A steel tank in a soft ice cream machine holds 10 litres of liquid mix at 5 °C or below. It is cooled from outside by refrigerant R404A, then foamed in. Design the cooling line.

Datum: x from the tank's middle, y rearward from the freezer's front, z up from the freezing cylinder's axis, in mm.
- Tank walls: x = ±100, y = 20 to 295, z = 61 to 273, upright corners R20.
- Insulated box inside: x = ±118, y = 4 to 316. The rear plate, y = 316 to 324, has holes of 14 for the ends.
- Supply end at (-104, 349, 250), where a 6 mm pipe enters the line by 10; return end at (-76, 369, 90), in a socket for 8 mm tube.
- A 6 mm probe comes from behind and touches the tank's rear wall at x = -45, z = 110.
- Pressure up to 28 bar. Oil must not collect.
- No joint may lie in the foam.
- 1,200 a year.

No joint may be buried, so the coil is one length of soft copper tube, about 3.9 m, bent in sixteen places. Copper conducts well and can be soldered to the tank's walls.

The tube is 8 x 0.9 mm: it fits the return socket, and its 6.2 mm bore takes the supply pipe for brazing. At 28 bar its wall sees 2.8 x 8 / 1.8 = 12 MPa, which is low even for soft copper.

Its centre line runs 4 mm outside the tank. A bend radius of 24 mm is then the tank's 20 plus half the tube, so it touches the wall round the corners as well. That leaves 10 mm for foam at the sides.

Four laps go down from z = 250 to 90, 40 mm apart, so the lower part of the tank is still cooled when the mix runs low. All the fall is across the front; the rest is level and nothing rises, so oil drains to the return. The probe passes between the two lowest runs at the rear.

CAD program (CadQuery, mm):

```python
"""Tank coil."""

import cadquery as cq

FREEZER_D = 324
COIL_D = 8
COIL_WALL = 0.9
COIL_BEND = 24
COIL_SIZE = (COIL_D, COIL_WALL, COIL_BEND)
TAIL_Y = FREEZER_D + 45
TANK_W = 200
TANK_Y = (20, 295)
TANK_TURNS = range(250, 89, -40)
INLET_X = -(TANK_W + COIL_D) / 2
OUTLET_X = -76
COIL_FRONT = TANK_Y[0] - COIL_D / 2
COIL_REAR = TANK_Y[1] + COIL_D / 2
TANK_LAPS = [corner for high, low in zip(TANK_TURNS, TANK_TURNS[1:])
             for corner in ((INLET_X, COIL_FRONT, high), (-INLET_X, COIL_FRONT, low), (-INLET_X, COIL_REAR, low), (INLET_X, COIL_REAR, low))]
TANK_COIL = [(INLET_X, TAIL_Y - 20, TANK_TURNS[0]), *TANK_LAPS[:-1], (OUTLET_X, COIL_REAR, TANK_TURNS[-1]), (OUTLET_X, TAIL_Y, TANK_TURNS[-1])]


def pipe_piece(points, d, wall, radius):
    """A tube bent through the points, or with no wall a rod."""
    points = [cq.Vector(*point) for point in points]
    path = cq.Wire.makePolygon(points).fillet(radius)
    section = cq.Workplane(cq.Plane(origin=points[0], normal=points[1] - points[0])).circle(d / 2)
    if wall:
        section = section.circle(d / 2 - wall)
    return section.sweep(path)


result = pipe_piece(TANK_COIL, *COIL_SIZE)
```
